- Half the case of a plug-in battery module, case 370×62×40 mm, 402 long with the handle; carries the board and half the pull handle.
- Datum: x from rear, y from mid-height, z from this half's broad face.
- Other half: meets at z 24, sloping to z 20 over x 358.5–362.5; groove 1×1.8 inside its rim, x 7.5–316.5 and 321.9–338.1.
- Board 333×56×2, underside z 6: screw holes x 12, 190.5, 335, y ±22; locating hole 2.5 at x 9, slot 3.5×2.5 at x 335.
- Screws 2.9×25, heads 5.5×2.4, enter here; another at x 398, y −2.7.
- Latch foot 3.4×7, down to z 5, at x 343.6, y 16.25; hook 16 wide, x 363.2–367; tab 19×7.5 at y 12.8, sinking 3.8.
- Shield 0.3 thick at x 340; fingers 4.5 wide at x 352.5: y ±8.1, ±24.4; on narrow sides z 9.
- Light pipe 3×3: y −12.5, z 17–20.
- Rear plug y ±26, z 8–21, mouth at x 3.5; rear edge notched back to there up to z 9.5; cooling airflow.
- Handle: 75 N, half of a 150 N pull on the middle of the bar; bar x 392–402, y −6.7 to 1.3, meets the other half's at z 20. V-0.
- 30,000 yearly.

A shell with this many openings, a handle and seats for a board is one moulding in PC-ABS V0, with 2 mm walls and drafted sides. Vents, plug window, hook window and tab opening run out to the seam, so the mould's halves form them. The finger windows in the narrow walls are closed all round and need two slides.

The board rests on six seats, 8.4 mm across. Screw heads sink into 6 mm bores, 4.5 deep, which leaves 1.5 mm of plastic to clamp under the board. Two 2.4 mm pegs place the board: one in the hole, one in the slot, so length tolerance does no harm.

A 0.9 mm lip, chamfered at its ends to lead in, enters the other half's groove. Chamfered ribs on both sides of the shield guide it down.

The handle leg is 6.6 x 3 mm and runs straight on from the broad wall: 75 / 19.8 = 3.8 MPa in tension. It widens where it meets the front wall and is rounded into the bar.

The pull acts at the bar's middle, 18.5 mm from the leg's: 75 x 18.5 = 1,390 N mm. Alone, the leg would break at 1,390 / 9.9 = 140 MPa. Screwed to its other half, the bar takes most of this. Its ends tilt by 150 x 37² / (16 x 2,300 x 520) = 0.0107 rad. The bar's axis lies 8 mm beyond the end of the 16 mm leg, so the tilt both turns that end and pushes it sideways: 2,300 x 14.9 x 0.0107 x (4 / 16 + 6 x 8 / 16²) = 160 N mm, or 16 MPa. That makes 20 MPa in all, against a yield near 50. The bar's screw holds 1,390 / 5.8 = 240 N, so the handle must not be pulled without it.

The part in CadQuery (millimetres):

```python
"""Base."""

from math import cos, radians, sqrt, tan

import cadquery as cq

LENGTH, HEIGHT, THICK, WALL, EDGE_R = 370, 62, 40, 2, 0.6
MID, TOP = THICK / 2, HEIGHT / 2
DRAFT, RIB_DRAFT, RIB = 1, 0.5, 1.2
BASE_DEPTH, JOG = 24, (358.5, 362.5)  # the seam jogs to the middle before the hook
LIP, LIP_H, LIP_LEAD = 0.9, 1.8, 0.8
LIPS = [(8, 316), (322, 338)]  # the short one aligns the halves
NOTCH_L, NOTCH_DEPTH = 3.5, 9.5
LEDGE_X, LEDGE_L = range(55, 320, 52), 4  # ribs that stiffen the walls and carry the board
VENT_FOOT = 3
PLUG_WINDOW = 54
FRONT_VENTS, FRONT_BARS = ((-27.5, -16), (-9, 1.5), (18.8, 27.5)), (-15, -10, 2.3)
BAR_RIB = (5, 1.4)  # behind three of the four bars between the front openings
HANDLE_Y, LEG_H, LEG_T, GUSSET = -2, 6.6, 3, 3.4
BAR_X, BAR_W, BAR_LIP, BAR_BEVEL, BAR_R = 397, 10, 1.4, 2.5, 3
HANDLE_END = BAR_X + BAR_W / 2
CLEAR_D = 3.4
BORE_D = 6
BORE_DEPTH = 4.5
SEAT_D = 8.4
SCREW_X, SCREW_Y = (12, 190.5, 335), 22
BOARD_SCREWS = [(x, side * SCREW_Y) for x in SCREW_X for side in (-1, 1)]
BAR_SCREW = (BAR_X + 1, HANDLE_Y - BAR_LIP / 2)  # toward the side of the bar that a pull would open
BOARD_X = (6, 339)
BOARD_T = 2
BOARD_Z = 6
PEG_X = (9, 335)
PEG_D = 2.4
PEG_SEAT = 3.4
FINGER_X = 352.5
FINGER_PITCH = 16.25
FINGER_PAIR = 22
WINDOW_L = 12.5
WINDOW_W = 5.5
SHIELD_X = 340
SHIELD_T = 0.3
SHIELD_PLAY = 0.15
STOP_L, STOP_H, STOP_LEAD = 3.5, BOARD_Z - WALL, 0.6  # the shield's stops
LATCH_W = 16
LATCH_PLAY = 0.3
HOOK_X = (363.2, 367)
ARM_Y = 27.2
ARM_R = 0.8
LATCH_SWING = 8.5
HOOK_ROOM = 1.5
FOOT_X = 343.6
FOOT_T = 3.4
FOOT_H = 7
FOOT_PLAY = 0.15
FOOT_LEAD = 0.8
ROOT_X = FOOT_X + FOOT_T / 2 + ARM_R
KNOB_Y = 12.8
KNOB_H = 7.5
KNOB_W = 19
STOP_Y = ARM_Y - (ARM_Y - KNOB_Y + KNOB_H / 2) / cos(radians(LATCH_SWING)) - (LENGTH - ROOT_X) * tan(radians(LATCH_SWING))
PIPE = 3
PIPE_Y = -12.5
PIPE_PLAY = 0.1


def mean(pair):
    return sum(pair) / 2


def span(pair):
    return pair[1] - pair[0]


def level(z):
    return cq.Workplane("XY", origin=(0, 0, z))


def cored(section, mouth, floor):
    """A drafted hollow: it has the sketch's size at z = mouth and narrows down to z = floor."""
    return section.extrude(mouth - floor, taper=RIB_DRAFT).mirror("XY", (0, 0, mouth / 2))


def cored_holes(places, d, mouth, floor):
    return cored(cq.Workplane("XY").pushPoints(places).circle(d / 2), mouth, floor)


def beyond_seam(depth):
    """All that lies past the rim of a half."""
    return (
        cq.Workplane("XZ")
        .polyline([(-LENGTH, depth), (JOG[0], depth), (JOG[1], MID), (2 * LENGTH, MID),
                   (2 * LENGTH, 2 * THICK), (-LENGTH, 2 * THICK)])
        .close()
        .extrude(2 * HEIGHT, both=True)
    )


def case_form(inset=0):
    """The drafted outside of a half; with an inset, its hollow."""
    front_draft = -RIB_DRAFT if inset else RIB_DRAFT

    def rear(z):
        return inset + (BASE_DEPTH - z) * tan(radians(DRAFT))

    def front(z):
        return LENGTH - inset + (MID - z) * tan(radians(front_draft))

    def side(z):
        return TOP - rear(z)

    across = (
        cq.Workplane("YZ")
        .polyline([(-side(inset), inset), (side(inset), inset), (side(THICK), THICK), (-side(THICK), THICK)])
        .close()
        .extrude(2 * LENGTH, both=True)
    )
    form = (
        cq.Workplane("XZ")
        .polyline([(rear(inset), inset), (front(inset), inset), (front(THICK), THICK), (rear(THICK), THICK)])
        .close()
        .extrude(HEIGHT, both=True)
        .intersect(across)
        .faces("<Z")
        .edges("not >X")
        .fillet(EDGE_R)
    )
    step = cq.Workplane("XY").rect(2 * (NOTCH_L + inset), 2 * HEIGHT).extrude(NOTCH_DEPTH + inset, taper=DRAFT)
    return form.cut(step)


def shield_stop(height, lead):
    """A rib whose chamfer leads the shield's edge in."""
    return (
        cq.Workplane("XY")
        .center(STOP_L / 2, 0)
        .rect(STOP_L, RIB)
        .extrude(height, taper=RIB_DRAFT)
        .faces(">Z")
        .edges("<X")
        .chamfer(lead)
    )


def case_half():
    """Shell, half the handle, windows, vents, ribs and the latch's pocket."""
    half = case_form().cut(case_form(WALL))

    # handle leg and bar
    upper, lower = HANDLE_Y + LEG_H / 2, HANDLE_Y - LEG_H / 2
    leg = (
        cq.Workplane("XY")
        .polyline([(LENGTH - 1, lower - GUSSET - 1), (LENGTH + GUSSET, lower), (BAR_X, lower), (BAR_X, upper),
                   (LENGTH + GUSSET, upper), (LENGTH - 1, upper + GUSSET + 1)])
        .close()
        .extrude(LEG_T)
    )
    rear = BAR_X - BAR_W / 2
    bar = (
        cq.Workplane("XY")
        .polyline([(rear, lower - BAR_LIP), (HANDLE_END - 1, lower - BAR_LIP), (HANDLE_END, lower + 1),
                   (HANDLE_END, upper - BAR_LIP), (HANDLE_END - BAR_BEVEL, upper), (rear + 1, upper)])
        .close()
        .extrude(MID, taper=RIB_DRAFT)
    )
    blend = (  # blend from leg to bar
        cq.Workplane("XZ", origin=(0, HANDLE_Y, 0))
        .moveTo(rear - BAR_R, LEG_T)
        .lineTo(rear + 1.5, LEG_T)
        .lineTo(rear + 1.5, LEG_T + BAR_R)
        .lineTo(rear, LEG_T + BAR_R)
        .threePointArc((rear - BAR_R + BAR_R / sqrt(2), LEG_T + BAR_R - BAR_R / sqrt(2)), (rear - BAR_R, LEG_T))
        .close()
        .extrude(LEG_H / 2 - 0.1, both=True)
    )
    half = half.union(leg).union(bar).union(blend)

    # finger windows in the broad wall and in both narrow walls
    half = half.cut(
        cq.Workplane("XY", origin=(FINGER_X, 0, 0))
        .rarray(1, FINGER_PITCH, 1, 4)
        .box(WINDOW_L, WINDOW_W, 4 * WALL)
    )
    half = half.cut(
        cq.Workplane("XY", origin=(FINGER_X, 0, MID - FINGER_PAIR / 2)).box(WINDOW_L, 2 * HEIGHT, WINDOW_W)
    )

    # vents, tab opening and hook window, all open to the seam
    vents = cq.Workplane("XY")
    for vent in FRONT_VENTS:
        vents = vents.moveTo(LENGTH, mean(vent)).rect(3 * WALL, span(vent))
    half = half.cut(cored(vents, MID, VENT_FOOT))
    half = half.union(
        level(WALL)
        .pushPoints([(LENGTH - WALL / 2 - BAR_RIB[0] / 2, y) for y in FRONT_BARS])
        .rect(*BAR_RIB)
        .extrude(MID - WALL, taper=RIB_DRAFT)
    )
    tab = (STOP_Y, KNOB_Y + KNOB_H / 2 + LATCH_PLAY)
    opening = cq.Workplane("XY").moveTo(LENGTH, mean(tab)).rect(3 * WALL, span(tab))
    half = half.cut(cored(opening, MID, MID - KNOB_W / 2 - LATCH_PLAY))
    hook = (HOOK_X[0] - LATCH_PLAY, HOOK_X[1] + HOOK_ROOM)
    window = cq.Workplane("XY").moveTo(mean(hook), TOP).rect(span(hook), 3 * WALL)
    half = half.cut(cored(window, MID, MID - LATCH_W / 2 - LATCH_PLAY))
    half = half.cut(beyond_seam(BASE_DEPTH))
    half = half.union(
        level(WALL)
        .pushPoints([(x, side * (TOP - WALL / 2 - LEDGE_L / 2)) for x in LEDGE_X for side in (-1, 1)])
        .rect(RIB, LEDGE_L)
        .extrude(BOARD_Z - WALL, taper=RIB_DRAFT)
    )

    # staggered stops on both sides of the shield
    stop = shield_stop(STOP_H, STOP_LEAD)
    turned = stop.rotate((0, 0, 0), (0, 0, 1), 180)
    for side in (-1, 1):
        half = half.union(turned.translate((SHIELD_X - SHIELD_PLAY, side * FINGER_PITCH / 2, WALL)))
    for y in (0, -FINGER_PITCH):
        half = half.union(stop.translate((SHIELD_X + SHIELD_T + SHIELD_PLAY, y, WALL)))

    # pocket for the latch's foot
    pocket, rim = (FOOT_T + 2 * FOOT_PLAY, FOOT_H + 2 * FOOT_PLAY), MID - LATCH_W / 2 - FOOT_PLAY
    half = half.union(
        level(WALL)
        .moveTo(FOOT_X, FINGER_PITCH)
        .rect(pocket[0] + 2 * RIB, pocket[1] + 2 * RIB)
        .extrude(rim - WALL, taper=RIB_DRAFT)
    )
    foot = cq.Workplane("XY").moveTo(FOOT_X, FINGER_PITCH).rect(*pocket)
    half = half.cut(cored(foot, MID, WALL))
    mouth = cq.selectors.BoxSelector(
        (FOOT_X - pocket[0] / 2, FINGER_PITCH - pocket[1] / 2, rim - 0.1),
        (FOOT_X + pocket[0] / 2, FINGER_PITCH + pocket[1] / 2, rim + 0.1),
    )
    return half.edges(mouth).chamfer(FOOT_LEAD / 2)


base = case_half()
for lip in LIPS:
    base = base.union(
        cq.Workplane("XY", origin=(mean(lip), 0, BASE_DEPTH))
        .rarray(1, HEIGHT - 2 * WALL + LIP, 1, 2)
        .rect(span(lip), LIP)
        .extrude(LIP_H)
        .faces(">Z")
        .edges("|Y")
        .chamfer(LIP_LEAD)
    )

# connector window and the light pipe's notch
window = cq.Workplane("XY").rect(2 * (BOARD_X[0] + 1), PLUG_WINDOW)
base = base.cut(cored(window, BASE_DEPTH, VENT_FOOT))
base = base.cut(
    cq.Workplane("XY", origin=(LENGTH, PIPE_Y, MID - PIPE))
    .box(3 * WALL, PIPE + 2 * PIPE_PLAY, PIPE, centered=(True, True, False))
)

# screw seats under the board, and the pegs that place it
pegs = [(x, 0) for x in PEG_X]
base = base.union(
    level(WALL)
    .pushPoints(BOARD_SCREWS)
    .circle(SEAT_D / 2)
    .pushPoints(pegs)
    .circle(PEG_SEAT / 2)
    .extrude(BOARD_Z - WALL, taper=RIB_DRAFT)
)
base = base.union(
    level(BOARD_Z)
    .pushPoints(pegs)
    .circle(PEG_D / 2)
    .extrude(BOARD_T - 0.2)
    .faces(">Z")
    .edges()
    .chamfer(PEG_D / 4)
)

# room for the screw heads
base = base.cut(cq.Workplane("XY").pushPoints(BOARD_SCREWS + [BAR_SCREW]).circle(BORE_D / 2).extrude(BORE_DEPTH))
base = base.cut(cored_holes(BOARD_SCREWS, CLEAR_D, BOARD_Z, BORE_DEPTH))
base = base.cut(cored_holes([BAR_SCREW], CLEAR_D, MID, BORE_DEPTH))

result = base
```
